Please design the frame that carries the first of two fans in series. Datum: axis and joint face, z toward the inlet, y up, x right seen from the inlet.

- Joint, z 0: a second frame, with M3 bolts on a 71.5 mm square, their square nuts (5.5 x 1.8) on your side. It has a 2.5 mm dowel, 2 long, at (27, 36) and a 2.65 hole at (-27, -36).
- Inlet end, z 35: rubber pegs, 4.5 mm with 6 mm shoulders, on the same square.
- Motor: 35 mm across, base at z 7, three M2.5 threads at radius 12, angles 7°, 127° and 247°.
- Impeller: 74.8 mm, five blades from z 9.5 to 32.5, 10,000 rpm.
- Shell: inner sides x ±41.2, ±40.7 beyond z 30, and the roof equally far up; keep 1 mm free. From z 11 to 21, above y 30 and below y -30, its tabs and their screws reach in to x ±38.
- Leads: four from the motor, toward the lower right corner; six more pass forward there at x 27.5.

Air reaches 70 °C; plastics V-0. 60,000 a year.

PBT-GF30 V0 is stiff enough to carry a motor on slender struts in warm air, and moulding gives duct, struts and motor seat in one shot. The bore starts at 76 mm and opens by 0.7° a side toward the inlet. This is the mould's draft, and it leaves the blade tips 0.7 to 1.0 mm.

Seven struts, 7 mm high, hold the seat; with five blades, no two cross struts together. Six are 2 mm wide. The seventh is 9.6 mm and hides the leads in a groove that points to the lower corner, where a notch through the full length takes all ten.

Two flanges carry the holes; draft thins them from 3 mm in the middle to 2.6 mm at the holes. The room between them opens sideways and needs two slides. A rib beside each bolt hole keeps the nut from turning. The outer flange is 79.4 mm square, for 1 mm of air in the narrow nose. One dowel and one hole match the other frame.

The model, in FreeCAD:

```python
"""Inlet frame."""

from math import cos, radians, sin, tan
import FreeCAD as App
import Part
from FreeCAD import Vector

FAN, FAN_LONG, FAN_R, FAN_HOLES, MOUNT_HOLE, BOLT_HOLE = 80, 35, 4, 71.5, 4.4, 3.4
DRAFT, RIB_DRAFT, ROOT_R = 0.7, 2, 0.6
BORE, DUCT, FLANGE, MOUTH, MOUNT_SINK = 76, 79.2, 3, 79.4, 5.6  # the outer flanges clear the nose by 1
FLARE, FLARE_FLATS = 2, 77
DOWEL, DOWEL_LONG, DOWEL_AT, DOWEL_PLAY = 2.5, 2, (27, 36), 0.15
NUT_RIB = 2.4
NUT_RIB_SPAN = 64.2
NUT_RIB_TOP = 5
SEAT, SEAT_TOP, SEAT_WALL = 40.6, 7, 2.2
STRUTS, STRUT, LEAD_STRUT, GROOVE, GROOVE_DEEP, GROOVE_END = 7, 2, 9.6, 6, 5.2, 45  # the motor's first resonance on them is about twice its top speed
LEAD_NOTCH, LEAD_NOTCH_X, LEAD_NOTCH_TOP, LEAD_ANGLE, LEAD_PORT, PORT_SIZE = 8, 27.5, 32.6, 53, 13, (8, 4)
MOTOR_PCD = 24
MOTOR_HOLE = 2.9
MOTOR_ANGLES = (60, 180, 300)
MOUNTS = [(x * FAN_HOLES / 2, z * FAN_HOLES / 2) for z in (1, -1) for x in (-1, 1)]

ORIGIN, X, Y, Z = Vector(0, 0, 0), Vector(1, 0, 0), Vector(0, 1, 0), Vector(0, 0, 1)


def polar(radius, angle):
    return (radius * cos(radians(angle)), radius * sin(radians(angle)))


def rounded_box(long, wide, high, radius, at):
    """A box with round upright edges, centred over a point."""
    box = Part.makeBox(long, wide, high, at - Vector(long / 2, wide / 2, 0))
    return box.makeFillet(radius, [e for e in box.Edges if e.BoundBox.ZLength > high / 2])


def drafted_bar(long, wide, high, draft):
    """A block that stands on the origin and narrows upward on all four sides."""
    x, y, lean = long / 2, wide / 2, high * tan(radians(draft))
    bar = Part.makeWedge(-x, 0, -y, lean - y, lean - x, x, high, y, y - lean, x - lean)
    return bar.rotated(ORIGIN, X, 90)


def ray(start, end, wide, high, angle):
    """Draws a radial bar."""
    bar = drafted_bar(end - start, wide, high, RIB_DRAFT)
    return bar.translated(Vector((start + end) / 2, 0, 0)).rotated(ORIGIN, Z, angle)


def waist():
    """The room between a frame's flanges, which opens toward both sides; a rib beside each bolt hole keeps a nut from turning."""
    lean = FAN * tan(radians(DRAFT))
    outline = [
        (0, FLANGE),
        (FAN, FLANGE - lean),
        (FAN, FAN_LONG - FLANGE + lean),
        (0, FAN_LONG - FLANGE),
        (-FAN, FAN_LONG - FLANGE + lean),
        (-FAN, FLANGE - lean),
        (0, FLANGE),
    ]
    wire = Part.makePolygon([Vector(x, -FAN, z) for x, z in outline])
    room = Part.Face(wire).extrude(Vector(0, 2 * FAN, 0))
    room = room.cut(Part.makeCylinder(DUCT / 2, 2 * FAN_LONG, Vector(0, 0, -FAN_LONG)))
    for side in (-1, 1):
        rib = drafted_bar(2 * NUT_RIB_TOP, NUT_RIB, FAN * 0.6, DRAFT).rotated(ORIGIN, Y, side * 90)
        for y in (-NUT_RIB_SPAN / 2, NUT_RIB_SPAN / 2):
            room = room.cut(rib.translated(Vector(0, y, 0)))
    return room


def seat_recess(down):
    """The hollow under the motor seat and the groove in which the leads leave it."""
    radius, high = SEAT / 2 - SEAT_WALL, SEAT_TOP - SEAT_WALL
    recess = Part.makeCone(radius, radius - high * tan(radians(RIB_DRAFT)), high)
    recess = recess.makeFillet(ROOT_R, [e for e in recess.Edges if e.BoundBox.ZMin > high / 2])
    groove = ray(LEAD_PORT, GROOVE_END, GROOVE, GROOVE_DEEP, down * LEAD_ANGLE)
    return recess.fuse(groove)


def motor_screws(down):
    return [polar(MOTOR_PCD / 2, down * LEAD_ANGLE + angle) for angle in MOTOR_ANGLES]


def lead_port(down):
    """The slot through which the leads pass the motor seat."""
    long, wide = PORT_SIZE
    r, y = wide / 2, (long - wide) / 2
    outline = [
        Part.LineSegment(Vector(r, -y, 0), Vector(r, y, 0)),
        Part.Arc(Vector(r, y, 0), Vector(0, y + r, 0), Vector(-r, y, 0)),
        Part.LineSegment(Vector(-r, y, 0), Vector(-r, -y, 0)),
        Part.Arc(Vector(-r, -y, 0), Vector(0, -y - r, 0), Vector(r, -y, 0)),
    ]
    slot = Part.Face(Part.Wire([line.toShape() for line in outline])).extrude(Vector(0, 0, SEAT_TOP))
    return slot.translated(Vector(LEAD_PORT, 0, 0)).rotated(ORIGIN, Z, down * LEAD_ANGLE)


down = -1

lip = BORE / 2 + (FAN_LONG - FLARE) * tan(radians(DRAFT))
# the bore's mouth opens into the corners
flare = Part.makeCone(lip - FLARE, lip + FLARE, 2 * FLARE, Vector(0, 0, FAN_LONG - 2 * FLARE)).common(
    Part.makeBox(
        FLARE_FLATS, FLARE_FLATS, 2 * FAN_LONG, Vector(-FLARE_FLATS / 2, -FLARE_FLATS / 2, 0)
    )
)

frame = rounded_box(FAN, FAN, FAN_LONG / 2, FAN_R, ORIGIN)
mouth = rounded_box(MOUTH, MOUTH, FAN_LONG / 2, FAN_R, Vector(0, 0, FAN_LONG / 2))
notch = rounded_box(
    LEAD_NOTCH, FAN - 2 * LEAD_NOTCH_TOP, FAN_LONG, 1, Vector(LEAD_NOTCH_X, down * FAN / 2, 0)
)
bore = Part.makeCone(BORE / 2, BORE / 2 + FAN_LONG * tan(radians(DRAFT)), FAN_LONG)
frame = frame.fuse(mouth).cut(notch).cut(waist()).cut(bore).cut(flare)

for x, y in MOUNTS:
    frame = frame.cut(Part.makeCylinder(MOUNT_HOLE / 2, FLANGE, Vector(x, y, FAN_LONG - FLANGE)))
    frame = frame.cut(
        Part.makeCone(0, MOUNT_SINK / 2, MOUNT_SINK / 2, Vector(x, y, FAN_LONG - MOUNT_SINK / 2))
    )
    frame = frame.cut(Part.makeCylinder(BOLT_HOLE / 2, 2 * FLANGE, Vector(x, y, -FLANGE)))

# each frame's dowel stands in the other's hole
frame = frame.fuse(
    Part.makeCylinder(DOWEL / 2, DOWEL_LONG, Vector(down * DOWEL_AT[0], -DOWEL_AT[1], -DOWEL_LONG))
)
frame = frame.cut(
    Part.makeCylinder(
        (DOWEL + DOWEL_PLAY) / 2, 2 * FLANGE, Vector(-down * DOWEL_AT[0], DOWEL_AT[1], -FLANGE)
    )
)

frame = frame.fuse(Part.makeCone(SEAT / 2, SEAT / 2 - SEAT_TOP * tan(radians(RIB_DRAFT)), SEAT_TOP))
for n in range(STRUTS):
    strut = ray(
        (SEAT - SEAT_WALL) / 2 - 1,
        (BORE + DUCT) / 4 - 0.2,
        STRUT if n else LEAD_STRUT,
        SEAT_TOP,
        down * LEAD_ANGLE + 360 * n / STRUTS,
    )
    frame = frame.fuse(strut)
frame = frame.removeSplitter().cut(seat_recess(down))

for x, y in motor_screws(down):
    frame = frame.cut(Part.makeCylinder(MOTOR_HOLE / 2, SEAT_TOP, Vector(x, y, 0)))
frame = frame.cut(lead_port(down))

result = frame.removeSplitter()
Part.show(result)
```
